A hinge pin in a clinker conveyor chain must not slide out of its link. This small piece crosses the pin's tail and stops it against the link's boss.

Measured from the crossing point of the two axes:
- The pin is 31.75 mm in diameter, with a 10 mm H12 hole drilled vertically through it.
- The boss face is 6.1 mm away along the pin, at mid-float. Its hole is open to a radius of 16.75 mm, so the piece must reach beyond that, above and below.
- Total end float of the pin: about 2 mm.
- The slot around the piece is 36 mm wide across the pin and reaches 31.75 mm up and down. Stay well inside, since the link's faces wear.

It must not rattle or fall out in dry grit at up to 250 °C. A fitter puts it in from above and takes it out with hammer, drift and chisel, and uses a new one each time. Yearly need: 6,000.

Since it is used once and locked with a chisel, I make it a T-headed cotter in soft C10C, cold headed from wire, then trimmed, slit and splined.

The head is 16 mm long across the pin, 10.2 mm wide along it and 4 mm high. Its width puts it 1 mm from the boss at mid-float, and its top reaches 19.9 mm from the axis, so it catches the boss face beyond the open hole. The 9.7 mm shank passes the hole freely. Under the head, 30 splines on a mean diameter of 10.02 mm, 8 mm long, take up the play.

At the bottom, a 1.5 mm slit makes two legs 9.5 mm long. Spread by 25 degrees each, they open to about 16.5 mm and can't go back through the hole. They end about 24 mm below the axis, well inside the slot.

One weak point: the head overlaps the hole by only 0.1 mm on each side along the pin's crest, so it must bed in. A driving test should confirm its depth.

The model, in CadQuery:

```python
"""Keeper."""

from math import radians, sqrt
import cadquery as cq

HEIGHT = 63.5
SLOT = 36
PIN_D = 31.75
KEEPER_D = 9.7
TEE_L, TEE_W, TEE_H = 16, 10.2, 4  # its head
SPLINE_D = 10.02
SPLINE_L = 8
SPLINE_LEAD = 1
LEG_AT, LEG_L, LEG_R, LEG_ANGLE, SLIT = -14.5, 9.5, 2, 25, 1.5  # the split end, spread under the pin


def keeper_profile():
    """Half of the keeper above its legs, as radius and height."""
    shank, splines, head, neck = KEEPER_D / 2, SPLINE_D / 2, TEE_L / 2, PIN_D / 2
    return [(0, LEG_AT), (shank, LEG_AT), (shank, neck - SPLINE_L - SPLINE_LEAD), (splines, neck - SPLINE_L),
            (splines, neck), (head, neck), (head, neck + TEE_H), (0, neck + TEE_H)]


def leg_profile():
    """The section of one leg, where it leaves the shank."""
    shank, inner = KEEPER_D / 2, SLIT / 2
    half = sqrt(shank**2 - inner**2)
    return (
        cq.Workplane("XY", origin=(0, 0, LEG_AT))
        .moveTo(-half, inner)
        .lineTo(half, inner)
        .threePointArc((0, shank), (-half, inner))
        .close()
    )


keeper = (
    cq.Workplane("XZ")
    .polyline(keeper_profile())
    .close()
    .revolve(360, (0, 0), (0, 1))
    .intersect(cq.Workplane("XY").box(TEE_W, SLOT, HEIGHT))
)

bend_y = KEEPER_D / 2 + LEG_R
leg_y = cq.Face.makeFromWires(leg_profile().val()).Center().y
bent = (bend_y - leg_y) * radians(LEG_ANGLE)  # length of leg taken up by the bend

bend = leg_profile().revolve(LEG_ANGLE, (0, bend_y), (1, bend_y))
leg = (
    leg_profile()
    .extrude(-(LEG_L - bent))
    .rotate((0, bend_y, LEG_AT), (1, bend_y, LEG_AT), LEG_ANGLE)
    .union(bend)
)

result = keeper.union(leg).union(leg.mirror("XZ"))
```
